- One of two cheeks that hold the outlet pulley of a training rope on a swivel; 300 cheeks a year.
- Datum: the centre of the swivel spindle's flat steel head, 60 mm across. Rearward and up are positive.
- The cheeks stand upright on the head, 28 mm apart inside.
- Pulley: 90 mm across, on an M10 bolt at (40, 84).
- A plastic core fills the space between the cheeks round the pulley. Its outline is 60 mm from the pulley's axis. Two 6 mm spring pins hold it, at (0, 14) and (70, 11).
- Load: the rope comes down the swivel's axis and may leave straight up, which lifts each cheek with 1080 N at the pulley bolt.
- At the ends of the swing, an 8 mm pin meets the cheek's outer face about 27 mm behind the axis, within 8 mm of its foot, with up to 4 kN.
- Indoors, within reach of hands.

The cheek is a flat plate with three holes, so it is laser-cut from 4 mm S235, which welds to the spindle's head. The pin holes are drilled, since spring pins need a true bore.

- The worst lift is 1080 N, acting 36 mm behind the middle of the weld. The foot stands on about 40 mm of the head, and is 3 mm thick between its bevels: 1080 x 36 / (3 x 40² / 6) = 49 MPa in bending, plus 9 MPa of pull.
- The outline is a 56 mm radius round the pulley, running square down to the head. It covers the 90 mm pulley by 11 mm and stays 4 mm inside the core, which shields the inner edge round the pulley. The outer edge lies bare to a hand from the side, and the laser would leave it sharp, so it is broken by 0.5 mm all round before the cheek is welded on. Both faces have this bevel, so that one cheek serves either side.
- The bolt hole is 10.4 mm, to keep the pulley in place. The pin holes are 6 mm, for a press fit.
- But for the bevel, the outer face is plain down to the foot, where the swing's stop strikes. The core behind it backs the plate there; that contact is to be tested.
- The lower rear corner has a 12 mm radius.

CAD program (CadQuery, mm):

```python
"""Fork plate. Lies flat: x runs rearward and y up from the centre of the spindle's head, z through the thickness."""

import cadquery as cq

SHEAVE_R = 40
LUG_T = 4
FORK_AXLE = 84
FORK_R = 56
EDGE_BREAK = 0.5  # all round, where a hand meets the cheek

KEEPER_PIN = 6
FORK_WHEEL = (SHEAVE_R, FORK_AXLE)
FORK_PINS = [(0, 14), (70, 11)]


def fork_shape(r):
    """Round over the sheave, and square down to the spindle."""
    return (
        cq.Workplane("XY")
        .moveTo(SHEAVE_R - r, 0)
        .lineTo(SHEAVE_R + r - 12, 0)
        .tangentArcPoint((SHEAVE_R + r, 12), relative=False)
        .lineTo(SHEAVE_R + r, FORK_AXLE)
        .threePointArc((SHEAVE_R, FORK_AXLE + r), (SHEAVE_R - r, FORK_AXLE))
        .close()
    )


result = (
    fork_shape(FORK_R)
    .extrude(LUG_T)
    # On both faces, so that one cheek serves either side
    .faces("|Z")
    .edges()
    .chamfer(EDGE_BREAK)
    .faces(">Z")
    .workplane(origin=(0, 0, 0))
    .pushPoints(FORK_PINS)
    .hole(KEEPER_PIN)
    .pushPoints([FORK_WHEEL])
    .hole(10.4)
)
```
